This shaft carries the turn of an air drive into a vacuum valve, 90° at 20 changes an hour, with up to 35 N·m in service and 113 N·m if the ball jams at 8 bar. Going up from the ball's centre it meets the ball's 10 mm slot (floor at 23.5 mm, top at 30 mm), a 27.6 mm thrust washer at 35 mm, a 20.1 mm bore with a 17 x 2 mm O-ring at 41 mm, 20 mm packing from 45 to 52.5 mm, an M20 x 1 slotted nut from 65 to 71 mm, a 0.8 mm lock plate with a 14.2 mm square hole, and the drive's 14 mm square socket from 72.5 mm. Disc springs under the nut pull it up with about 950 N, it must never be able to leave the valve outwards, and all 3,000 a year work at 1e-5 mbar and -20 to 80 °C without rust or grease.

The square decides the material. At 113 N·m its 13.9 mm section sees 113,000 / (0.208 x 13.9³), about 200 MPa in shear. 304 yields at about 120, so the stem is turned from 17-4PH bar aged to H1150, which bears over 400, and its flats are milled.

A 27 mm collar, 4 mm thick, sits under the thrust washer. The stem goes in from inside the valve, and the collar cannot follow it out. Vacuum pulls it the other way with only 0.1 x π x 10² = 31 N, far less than the springs.

The square's corners are turned down to 18.6 mm, inside the M20 x 1 thread's root of 18.8 mm, so the nut passes over them. The O-ring's groove has a 17 mm root, which leaves 1.55 mm for the 2 mm cord, a squeeze of 22%. Below the collar, a 9.9 mm tang ends 0.5 mm above the slot's floor, so the ball hangs free of it.

CAD program (CadQuery, mm):

```python
"""Stem. Goes in from inside, so that its collar keeps it from blowing out."""

import cadquery as cq

PLAY = 0.1
SQUARE = 14
SLOT_W = 10
SLOT_FLOOR = 23.5
STEM_D = 20
COLLAR_D = 27
COLLAR_Z = 31
THRUST_Z = 35
STEM_RING = 17
STEM_RING_Z = 41
SQUARE_Z = 71
SQUARE_CORNERS = 18.6
STEM_TOP = 85


def gland(root, cord, z):
    """An O-ring groove round a shaft: root diameter, lower flank and width."""
    width = round(1.35 * cord, 1)
    return root, z - width / 2, width


def flats(across, length, z, h):
    """What to cut away to leave a bar of across by length."""
    return (
        cq.Workplane("XY", origin=(0, 0, z))
        .rect(2 * COLLAR_D, 2 * COLLAR_D)
        .rect(length, across)
        .extrude(h)
    )


STEM = [(SQUARE_CORNERS / 2 - 1, STEM_TOP), (SQUARE_CORNERS / 2, STEM_TOP - 1), (SQUARE_CORNERS / 2, SQUARE_Z), (STEM_D / 2, SQUARE_Z - 0.7),
        (STEM_D / 2, THRUST_Z), (COLLAR_D / 2, THRUST_Z), (COLLAR_D / 2, SLOT_FLOOR + 0.5)]
STEM_GROOVE = gland(STEM_RING, 2, STEM_RING_Z)

root, groove_z, width = STEM_GROOVE
groove = (
    cq.Workplane("XY", origin=(0, 0, groove_z))
    .circle(root / 2 + 10)
    .circle(root / 2)
    .extrude(width)
)

result = (
    cq.Workplane("XZ")
    .polyline([(0, STEM_TOP), *STEM, (0, STEM[-1][1])])
    .close()
    .revolve(360, (0, 0, 0), (0, 1, 0))
    .cut(groove)
    .cut(flats(SLOT_W - PLAY, COLLAR_D + 2, SLOT_FLOOR, COLLAR_Z - SLOT_FLOOR))
    .cut(flats(SQUARE - PLAY, SQUARE - PLAY, SQUARE_Z, STEM_TOP - SQUARE_Z))
)
```
